A folding hand cart has a moulded hinge block at each front corner, and this part ties the two together. Measured from the cart's centreline, the blocks' inner faces stand 145.5 mm out on each side; from each face a spigot 26.4 mm wide, narrowing to 25.8 mm at its top and bottom, and 16.8 mm high reaches 33 mm inward, with a 5.1 mm vertical hole at 125 mm. A hand lever swings up and stops against the part's rear face, 116 to 127 mm from the centreline, and a 70 kg load set on one side of the toe plate can twist the part with up to 39 N m. The cart works in wet yards, and 20,000 are made a year.

Twist is the main load, so I want a closed section that also takes the spigots. Box tube of the stock size 30 × 20 × 1.5 mm does both, but not straight off the shelf. Its inside is 27 × 17 mm, which leaves 0.6 mm across the spigot and 0.2 mm over its height. The weld bead inside stock tube can stand higher than that 0.2 mm, and the size tolerance can use it up too; then the spigot won't go in. The spigot's long edges also only just clear inside corners of 1 mm radius, and stock tube can be rounder. So the tube must be ordered with its inside bead removed, at least 27 × 17 mm clear inside, and its inside corners no rounder than 1 mm.

The wall's middle line encloses 28.5 × 18.5 = 527 mm², so 39 N m gives 39,000/(2 × 527 × 1.5) = 25 MPa of shear. Mild steel is enough.

The tube is sawn to 290.8 mm, 0.1 mm short of each block. One 5.1 mm hole at each end, 125 mm from the middle, goes through the lower wall only, for a blind rivet from below. The flat rear face needs no added stop for the lever. The holes are drilled in a jig and their burrs taken off inside, where the spigots pass. Paint keeps off rust; the ends are plugged while it goes on, because paint on both inner walls could use up the 0.2 mm. The inside stays bare, but the spigots close it, and at 25 MPa the wall can spare a little to rust.

The model, in build123d:

```python
"""Crossmember."""

import math
from build123d import *

SIDES = (1, -1)  # right, left
DRAFT = 1.0  # moulded walls, degrees
RIVET_HOLE = 5.1
CROSS_W = 30
CROSS_H = 20
CROSS_WALL = 1.5
CROSS_R = 2.5
CROSS_HALF = 145.4
CROSS_RIVET_X = 125


def outline(corners, inset=0.0):
    """A sketch through corners (u, v) or (u, v, radius), drawn in by inset all round."""
    points = [Vector(c[0], c[1]) for c in corners]
    hand = math.copysign(1, sum(a.cross(b).Z for a, b in zip(points, points[1:] + points[:1])))
    ends, arcs = [], []
    for k, corner in enumerate(corners):
        before = (points[k] - points[k - 1]).normalized()
        after = (points[(k + 1) % len(points)] - points[k]).normalized()
        turn = math.atan2(before.cross(after).Z, before.dot(after))
        left = Vector(0, 0, 1).cross(before + after).normalized()
        tip = points[k] + left * (hand * inset / math.cos(turn / 2))
        radius = corner[2] - inset * hand * math.copysign(1, turn) if len(corner) > 2 else 0
        if radius < 0.3:
            ends.append((tip, tip))
            continue
        reach = radius * math.tan(abs(turn) / 2)
        middle = tip + left * math.copysign(radius / math.cos(turn / 2) - radius, turn)
        ends.append((tip - before * reach, tip + after * reach))
        arcs.append(Edge.make_three_point_arc(ends[-1][0], middle, ends[-1][1]))
    lines = [Edge.make_line(a[1], b[0]) for a, b in zip(ends, ends[1:] + ends[:1]) if (a[1] - b[0]).length > 1e-6]
    return Face(Wire(lines + arcs))


def disc(u, v, radius):
    return Face(Wire.make_circle(radius, Plane((u, v, 0))))


def level(z):
    """Sketch plane (x, y) at a height."""
    return Plane.XY.offset(z)


def prism(plane, profile, *heights, draft=DRAFT):
    """A profile extruded from the plane by one height, or by one to each side; the walls lean in by the draft."""
    face = plane * (profile if isinstance(profile, Face) else outline(profile))
    solids = []
    for height in heights:
        way = plane.z_dir * math.copysign(1, height)
        solid = Solid.extrude(face, way * abs(height))
        walls = [f for f in solid.faces() if abs(f.normal_at().dot(way)) < 0.5]
        solids.append(solid.draft(walls, Plane(plane.origin, z_dir=way), draft) if draft else solid)
    return solids[0].fuse(*solids[1:]) if solids[1:] else solids[0]


def pocket(plane, profile, *heights, draft=DRAFT):
    add(prism(plane, profile, *heights, draft=draft), mode=Mode.SUBTRACT)


def bore(plane, u, v, diameter, *depths, draft=0):
    pocket(plane, disc(u, v, diameter / 2), *depths, draft=draft)


with BuildPart() as member:
    with BuildSketch(Plane.YZ):
        RectangleRounded(CROSS_W, CROSS_H, CROSS_R)
        RectangleRounded(CROSS_W - 2 * CROSS_WALL, CROSS_H - 2 * CROSS_WALL, CROSS_R - CROSS_WALL, mode=Mode.SUBTRACT)
    extrude(amount=CROSS_HALF, both=True)
    for s in SIDES:
        bore(level(0), s * CROSS_RIVET_X, 0, RIVET_HOLE, -CROSS_H)

result = member.part
```
